- Keeps fingers off two screw terminals on the edge of a transformer case, and lets an inspector see them.
- The edge is 54 × 33 mm. Terminals sit 18 mm either side of its centre; screw heads and lugs stand up to 9 mm high.
- Between them, two barriers 4.5 mm high run 28.3 mm across the edge, their outer faces 6.2 mm from its centre. They carry beads, 6 mm long, that face the terminals. The beads' tips lie 6.9 mm from the centre, 2.1 to 4 mm above the edge.
- A central eye, 6 × 4 mm, has a 2 mm hole centred 8.3 mm up for a seal wire, which must lock the cover.
- Wires for 4 mm² lugs arrive from either broad face. A 12 mm test finger must not enter.
- Comes off by hand when unsealed. UL 94 V-0. 20,000 a year.

Clear polycarbonate shows the terminals and is tough enough for snap tongues. Each terminal gets its own hood, 22 × 31.5 mm and 15 high with 1.4 mm walls, and a 7 mm bridge joins them. The eye comes up through a window in the bridge, and a wire through it lies just above and holds the cover down.

The wire entries are about 10 mm wide. That stops the finger's 12 mm shank but not its tapered tip, which goes about 12 mm into an entry that no wire fills, and can touch the terminal: its 12 mm seat begins 9.7 mm in. Before the cover is made, the entries must narrow to 8 mm (`ENTRY_W`). The tip then stops about 8 mm in, and a 4 mm² wire still passes. The entries are open on one face only and closed on the other by 1 mm knock-outs. The cover is made to fit either way round, so the fitter turns the open side to the wires.

Slits free an 8 mm tongue in each hood's inner wall, 12 mm long. Its barb overlaps the bead by 0.6 mm, which strains the root by about 1.5 × 1.4 × 0.6 / 10.6² = 1.1 %. The barb goes on over 30° and lets go over 45°. The bridge's windows also let the tool form the barbs without slides.

The model, in FreeCAD:

```python
"""Terminal cover."""

from math import cos, radians, sin, sqrt, tan
import FreeCAD as App
import Part
from FreeCAD import Vector

DRAFT = 1
FINE_DRAFT = 0.5
FIT = 0.3
SLOPE = tan(radians(DRAFT))
TERMINAL_X = 18
HOOD_W, HOOD_D, HOOD_H, HOOD_CUT, COVER_T = 22, 31.5, 15, 4.5, 1.4
ENTRY_W, ENTRY_H, BRIDGE_H = 10, 12, 7
KNOCK_OUT_T = 1  # the thinnest wall that fills; it is slit along its sides so that it breaks off
LATCH_W, SLIT, BARB, BARB_H = 8, 1, 0.7, 1.4
LATCH_X = TERMINAL_X - HOOD_W / 2
SEAL_W = 6
SEAL_T = 2


def rect(x, y, w, l, z, cut=0):
    """A rectangle about (x, y) at height z, with corners cut by 45 degrees."""
    a, b = w / 2, l / 2
    if cut:
        points = [(a, cut - b), (a, b - cut), (a - cut, b), (cut - a, b),
                  (-a, b - cut), (-a, cut - b), (cut - a, -b), (a - cut, -b)]
    else:
        points = [(a, -b), (a, b), (-a, b), (-a, -b)]
    points = [Vector(x + px, y + py, z) for px, py in points]
    return Part.makePolygon(points + points[:1])


def drafted(x, y, w, l, z0, z1, cut=0, draft=DRAFT):
    """The rectangle at height z0, narrowing toward z1."""
    d = abs(z1 - z0) * tan(radians(draft))
    end_cut = cut - (2 - sqrt(2)) * d if cut else 0
    return Part.makeLoft([rect(x, y, w, l, z0, cut), rect(x, y, w - 2 * d, l - 2 * d, z1, end_cut)], True, True)


def prism(points, direction):
    """An outline, extruded along the direction."""
    points = [Vector(*p) for p in points]
    return Part.Face(Part.makePolygon(points + points[:1])).extrude(direction)


def arch(width, z0, z1, y0, y1):
    """A round-topped opening along y, with drafted flanks."""
    r = width / 2
    foot = r + (z1 - r - z0) * SLOPE
    left, right = Vector(-r, y0, z1 - r), Vector(r, y0, z1 - r)
    flanks = Part.makePolygon([left, Vector(-foot, y0, z0), Vector(foot, y0, z0), right])
    top = Part.Arc(right, Vector(0, y0, z1), left).toShape()
    return Part.Face(Part.Wire(flanks.Edges + [top])).extrude(Vector(0, y1 - y0, 0))


def hood(x, inset, height, draft=DRAFT):
    """The eight-sided hood over one terminal."""
    return drafted(x, 0, HOOD_W - 2 * inset, HOOD_D - 2 * inset, 0, height, HOOD_CUT - 0.6 * inset, draft)


def bridge_room():
    """The inside of the bridge, between the hoods. Its walls lean inward, with a cone at each corner that juts into it."""
    h = BRIDGE_H - COVER_T
    d = h * SLOPE
    corner_y = HOOD_D / 2 - HOOD_CUT
    walls = []
    for s in (-1, 1):
        x = s * LATCH_X
        walls.append(hood(s * TERMINAL_X, 0, h, 0))
        walls.append(prism([(x, -corner_y, 0), (x, -corner_y, h), (x - s * d, -corner_y, h)], Vector(0, 2 * corner_y, 0)))
        for t in (-1, 1):
            y = t * corner_y
            middle = 180 - t * 22.5 if s > 0 else t * 22.5
            cone = Part.makeCone(0, d, h, Vector(x, y, 0), Vector(0, 0, 1), 45)
            walls.append(cone.rotated(Vector(x, y, 0), Vector(0, 0, 1), middle - 22.5))
            lean_x, lean_y = -s * d * cos(radians(45)), t * d * sin(radians(45))
            walls.append(prism([(x, y, 0), (x, y, h), (x + lean_x, y + lean_y, h)], Vector(s * HOOD_CUT, t * HOOD_CUT, 0)))
    return drafted(0, 0, 2 * TERMINAL_X, HOOD_D - 2 * COVER_T, 0, h).cut(walls).removeSplitter()


def cover_rooms():
    """The insides of hoods and bridge, the cable entries, and the slits that free the latches. The cover goes on either way round."""
    rooms = [bridge_room()]
    # Knock-outs close the entries of one face; those of the other are open
    top = ENTRY_H + 1  # clear of the arch
    y, lean = COVER_T - HOOD_D / 2, top * SLOPE
    knock_out = [(y - KNOCK_OUT_T, 0), (y, 0), (y + lean, top), (y - KNOCK_OUT_T + lean, top)]
    width = ENTRY_W - 2 * SLIT
    entries = arch(ENTRY_W, 0, ENTRY_H, -HOOD_D / 2 - 1, HOOD_D / 2 + 1).cut(
        prism([(-width / 2, py, pz) for py, pz in knock_out], Vector(width, 0, 0)))
    for s in (-1, 1):
        rooms.append(hood(s * TERMINAL_X, COVER_T, HOOD_H - COVER_T))
        rooms.append(entries.translated(Vector(s * TERMINAL_X, 0, 0)))
        for y in (-1, 1):
            rooms.append(drafted(s * (LATCH_X + COVER_T / 2), y * (LATCH_W + SLIT) / 2, COVER_T + 1.2, SLIT,
                                 0, ENTRY_H, draft=FINE_DRAFT))
    return rooms


def cover_windows():
    """Windows in the bridge: one for the sealing eye, and two through which the barbs are moulded."""
    x = LATCH_X + BRIDGE_H * SLOPE
    eye = drafted(0, 0, SEAL_W + 2 * FIT, 2 * (SEAL_T + FIT), BRIDGE_H, BRIDGE_H - COVER_T)
    return [eye] + [drafted(s * (x - 1), 0, 2, LATCH_W + 2 * SLIT, BRIDGE_H, BARB_H) for s in (-1, 1)]


cover = drafted(0, 0, 2 * TERMINAL_X, HOOD_D, 0, BRIDGE_H)
cover = cover.multiFuse([hood(s * TERMINAL_X, 0, HOOD_H) for s in (-1, 1)]).removeSplitter()
cover = cover.cut(cover_rooms() + cover_windows()).removeSplitter()
tip, root = LATCH_X - BARB, LATCH_X + FIT
barb = (LATCH_X, 0), (tip, BARB_H - 0.2), (tip, BARB_H), (root, BARB_H + root - tip), (root, 0)
barb_w = LATCH_W - 2
# barbs that go on over 30 degrees and let go over 45
barbs = [prism([(s * x, -barb_w / 2, z) for x, z in barb], Vector(0, barb_w, 0)) for s in (-1, 1)]

result = cover.multiFuse(barbs).removeSplitter()
Part.show(result)
```
